Three motor-driven digits of a robot hand share one mount, which must come out of the palm as a pack. The datum is the middle digit's base axis, with x across, y up and z forward. The digits stand 36 mm apart, the outer two splayed by 10 degrees about a vertical through the middle of their own base axes. Each has a 21 mm wide tab whose back is 19 mm behind its axis, with two M3 screws 10.5 apart and a 2 mm dowel between them, all at y = -15. The tabs end at y = -19.5. The square digit housings fill the space above y = -10.5.

The palm plate's back is at z = -17. It brings M3 screws at (±27, -30) and 3 mm dowels at (±40, -28). A circuit board behind hangs on M2.5 screws at (±21, -23.5). Behind the plate, the palm's side walls stand 95 mm apart, and the wrist hub reaches up to y = -36.5. A knock puts 55 N sideways on a tip 126 mm ahead of its seat. We build ten hands a year.

One solid piece keeps the three digits aligned while they are out of the hand. It is 6061, 93 mm wide and 12 mm deep from the palm's back, milled from above so that all three seats and their 10 degree angles come from one clamping.

The middle seat is sunk 2 mm to meet the tab, and the outer seats slope. Behind the middle seat 10 mm of metal is left, and about 8 mm at the outer ends.

The 55 N knock is 6.9 N m at a seat. Prying about the tab's edge, it pulls about 400 N on the farther M3 screw, which these threads hold easily. Seat threads go right through.

The top stops at y = -10.8, 0.3 mm below the housings. The tab dowels already set the digits' height, so with a top at y = -10.5, just where the housings begin, a few hundredths of error or anodising could keep a tab from going onto its dowel. The gap still leaves 2.7 mm above the seat threads. Dowels are pressed into this part, so the palm and the tabs lift off them. Only two screws hold the pack to the palm. The board's threads are blind, from behind.

The model, in FreeCAD:

```python
"""Finger bracket."""

from math import radians, tan

import FreeCAD as App
import Part
from FreeCAD import Vector

PITCH_OF = {1.6: 0.35, 2: 0.4, 2.5: 0.45, 3: 0.5, 4: 0.7, 5: 0.8}
TIGHT = 0.02
DIGIT_PITCH, FAN = 36, 10
FRAME = 21
FLANGE_BACK = 19
TAB_ROW = 15
TAB_SCREWS = 5.25
TAB_DOWEL = 2
PLATE = 6
PALM_FRONT = 11
PALM_BACK = PALM_FRONT + PLATE
BRACKET_HALF, BRACKET_T, BRACKET_FOOT, SEAT_FOOT, SEAT_R = 46.5, 12, -35, -20, 4  # bracket
HOUSING_GAP = 0.3  # below the digits' housings, as the tab dowels alone set their height
BRACKET_SCREWS = [(s * 27, -30) for s in (-1, 1)]
BRACKET_DOWELS = [(s * 40, -28) for s in (-1, 1)]
DOWEL_D = 3
BOARD_Y = -23.5
BOARD_SCREWS = 21
TAP_DEPTH = {2.5: 6, 3: 9, 4: 11}
FLIP = App.Rotation(Vector(0, 1, 0), 180)


def on_top(points, z):
    return [App.Placement(Vector(x, y, z), App.Rotation()) for x, y in points]


def on_bottom(points, z):
    return [App.Placement(Vector(x, y, z), FLIP) for x, y in points]


TAB_HOLES = [(s * TAB_SCREWS, -TAB_ROW) for s in (-1, 1)]
ROOTS = [App.Placement(Vector(s * DIGIT_PITCH, 0, 0), App.Rotation(Vector(0, 1, 0), s * FAN))
         for s in (-1, 0, 1)]  # in the hand
SEAT_TAPS = [root * p for root in ROOTS for p in on_top(TAB_HOLES, -FLANGE_BACK)]
SEAT_DOWELS = [root * p for root in ROOTS for p in on_top([(0, -TAB_ROW)], -FLANGE_BACK)]
BOARD_HOLES = [(s * BOARD_SCREWS, BOARD_Y) for s in (-1, 1)]


def drill(shape, places, d, depth):
    """Holes, down from their places."""
    hole = Part.makeCylinder(d / 2, depth, Vector(0, 0, -depth))
    for place in places:
        shape = shape.cut(hole.transformed(place.toMatrix()))
    return shape


def core_depth(d, depth):
    return depth + 3 * PITCH_OF[d]


def tap(shape, places, d, depth):
    """Blind threads, each with its tap drill's hole below it."""
    shape = drill(shape, places, d, depth)
    return drill(shape, places, d - PITCH_OF[d], core_depth(d, depth))


def seat_line():
    """The bracket's front, seen from above, as corners (x, z): a seat square to each digit."""
    centre = ROOTS[2].multVec(Vector(0, 0, -FLANGE_BACK))
    slope = tan(radians(FAN))
    half = [(FRAME / 2 + 2, -FLANGE_BACK), (FRAME / 2 + 5, -PALM_BACK),
            (centre.x - (-PALM_BACK - centre.z) / slope, -PALM_BACK),
            (BRACKET_HALF, centre.z - (BRACKET_HALF - centre.x) * slope)]
    return [(-x, z) for x, z in reversed(half)] + half


back, top = -PALM_BACK - BRACKET_T, -FRAME / 2 - HOUSING_GAP
part = Part.makeBox(2 * BRACKET_HALF, SEAT_FOOT - BRACKET_FOOT, BRACKET_T,
                    Vector(-BRACKET_HALF, BRACKET_FOOT, back))

corners = [(-BRACKET_HALF, back), (BRACKET_HALF, back), *reversed(seat_line())]
points = [Vector(x, SEAT_FOOT, z) for x, z in corners]
seats = Part.Face(Part.makePolygon(points + points[:1])).extrude(Vector(0, top - SEAT_FOOT, 0))
seat_corners = [e for e in seats.Edges
                if abs(abs(e.CenterOfMass.x) - (FRAME / 2 + 2)) < 1e-3
                and abs(e.CenterOfMass.z + FLANGE_BACK) < 1e-3]
seats = seats.makeFillet(SEAT_R, seat_corners)
part = part.fuse(seats).removeSplitter()

part = drill(part, SEAT_TAPS + on_top(BRACKET_SCREWS, -PALM_BACK), 3, BRACKET_T)
part = drill(part, SEAT_DOWELS, TAB_DOWEL - TIGHT, BRACKET_T)
part = drill(part, on_top(BRACKET_DOWELS, -PALM_BACK), DOWEL_D - TIGHT, BRACKET_T)
part = tap(part, on_bottom(BOARD_HOLES, back), 2.5, TAP_DEPTH[2.5])

result = part
Part.show(result)
```
